- The part stiffens the lid and an end wall of a welded vacuum box in 3 mm aluminium sheet.
- Datum: the inner corner of lid and end wall. A cross rib faces the end wall 299 mm away. A solid edge bar runs along the wall, its top 239 mm below the lid.
- Three of these parts stand in each end bay, 202 mm apart. The outermost carries a strip of lid up to 245 mm wide, next to a round duct.
- Load: 100 mbar below atmosphere inside, on and off at every grip, up to 300 times an hour.
- Air must pass freely along the bay. Two 6 mm air tubes also cross, 158 mm from the cross rib and 90 to 170 mm below the lid.
- Lid, end wall and cross rib can all be used to hold the part. The cross rib has windows from 40 to 221 mm below the lid, and two of the three parts meet it at a window.
- Needed: 180 a year.

Without ribs the lid would span 299 mm and bend to p·b²/2t² = 0.01 x 299² / 18 = 50 MPa at its welded edges, at every grip. At 202 mm pitch the clear strip is 199 mm and the figure is 22 MPa, or 20 MPa with all four edges counted, which welded aluminium bears far longer. The outer strip is wider, but the duct stiffens it.

The rib is a flat laser-cut plate of the box's own 3 mm 5052 sheet, so it welds like the rest and is coated with it. It fills the 299 mm between cross rib and wall, and at 235 mm high it stops 4 mm above the edge bar. The corners are cut off by 6 mm. Where it meets a window of the cross rib, it is welded only above and below: 34 mm and 8 mm. Half the lid's load there, 2.02 x 299 / 2 = 302 N, on the upper 34 x 3 mm is 3 MPa.

A window of 209 x 145 mm with 40 mm corner radii lets air and tubes through. The 45 mm band above it carries 2.45 N/mm over 209 mm: 8.9 N m on 1,012 mm³, or 9 MPa.

The part in FreeCAD (millimetres):

```python
"""Bay rib. Stiffens the lid and an end wall: no panel between two of them bends to more than 21 MPa at 100 mbar.
Drawn flat about its middle: X runs to the end wall and Y up to the lid, whose inner corner lies at (149.5, 117.5)."""

import FreeCAD as App
import Part
from FreeCAD import Vector

SHEET = 3
BOX_X = 650
BOX_TOP = 715
BOX_BOTTOM = 443
FLOOR_T = 8
RIM = 20
SPACER_RING_T = 2
FLOOR_TOP = BOX_BOTTOM + FLOOR_T
RIM_Z = FLOOR_TOP + SPACER_RING_T + RIM / 2
RIB_X = (132, 330)
RIB_BACK = 18
BAY_RIB_EDGE = 45
INNER_X = BOX_X - SHEET
BAY_L, BAY_H = INNER_X - RIB_X[-1] - RIB_BACK, BOX_TOP - SHEET - RIM_Z - RIM / 2 - 4


def plate(length, height):
    return Part.makeBox(length, height, SHEET, Vector(-length / 2, -height / 2, 0))


def upright_edges(shape):
    return [e for e in shape.Edges if e.BoundBox.ZLength > SHEET / 2]


outline = plate(BAY_L, BAY_H)
outline = outline.makeChamfer(6, upright_edges(outline))
window = plate(BAY_L - 2 * BAY_RIB_EDGE, BAY_H - 2 * BAY_RIB_EDGE)
window = window.makeFillet(40, upright_edges(window))
rib = outline.cut(window)

result = rib
Part.show(result)
```
